The neck holds a walking robot's head rigidly above its chest; the head doesn't turn.
- Below: the frame's roof, a plate 8 mm thick. Four M4 × 16 screws come up through it on a 48 mm circle.
- Above: the head's floor and a bracket, 6 mm together, with their seat 78 mm above the roof. Four M4 × 16 screws come down on the same circle, in line with the lower ones.
- The head's socket for the neck has a bore of 56.6 mm.
- A camera cable runs up the middle. Its plug has to pass, and needs a 15 mm hole.
- People will steady the robot by its head: allow 200 N sideways, 60 mm above the neck's top.
- Indoor use, 20 a year.

Two screw circles in line with a cable between them call for a tube with a flange at each end. I turn it from 7075-T6 bar, 56 mm across to suit the head's socket, with a 40 mm bore that the plug passes easily. The ends are then drilled and tapped on the mill, and the piece is anodised.

The M4 screws enter by 8 mm below and 10 mm above. With room for the tap the holes are 13 mm deep, so each flange is 15 mm high. Its 8 mm wall leaves 2 mm of metal on both sides of the thread.

Between the flanges the outside is turned down to 45 mm, a wall of 2.5 mm, which saves about 118 g. The push of 200 N acts 123 mm above the foot of this waist: 24.6 N m over a section modulus of 3,360 mm³ is 7 MPa. Strength doesn't limit it.

CAD program (CadQuery, mm):

```python
"""Neck."""

import math
import cadquery as cq

PITCH = {2.5: 0.45, 3: 0.5, 4: 0.7, 5: 0.8, 6: 1, 8: 1.25}
CAGE_TOP = 700
ROOF = 8
NECK_D = 56
NECK_TOP = 786
NECK_CIRCLE = 48
NECK_WAIST, NECK_FLANGE = 45, 15


def tap_depth(size, engaged=None):
    """Depth of a blind tapped hole, with room for the tap beyond the screw."""
    return math.ceil((engaged or 2 * size) + 3 * PITCH[size] + 0.5)


ROOF_TOP = CAGE_TOP + ROOF


def make_neck():
    top = NECK_TOP - ROOF_TOP
    waist = (
        cq.Workplane("XY", origin=(0, 0, NECK_FLANGE))
        .circle(NECK_D / 2 + 1)
        .circle(NECK_WAIST / 2)
        .extrude(top - 2 * NECK_FLANGE)
    )
    return (
        cq.Workplane("XY")
        .circle(NECK_D / 2)
        .circle(40 / 2)
        .extrude(top)
        .faces("<Z or >Z")
        .edges()
        .chamfer(0.6)
        .cut(waist)
        .faces("<Z")
        .workplane(origin=(0, 0, 0))
        .polarArray(NECK_CIRCLE / 2, 45, 360, 4)
        .hole(4, tap_depth(4, 10))
        .faces(">Z")
        .workplane(origin=(0, 0, top))
        .polarArray(NECK_CIRCLE / 2, 45, 360, 4)
        .hole(4, tap_depth(4, 10))
    )


result = make_neck()
```
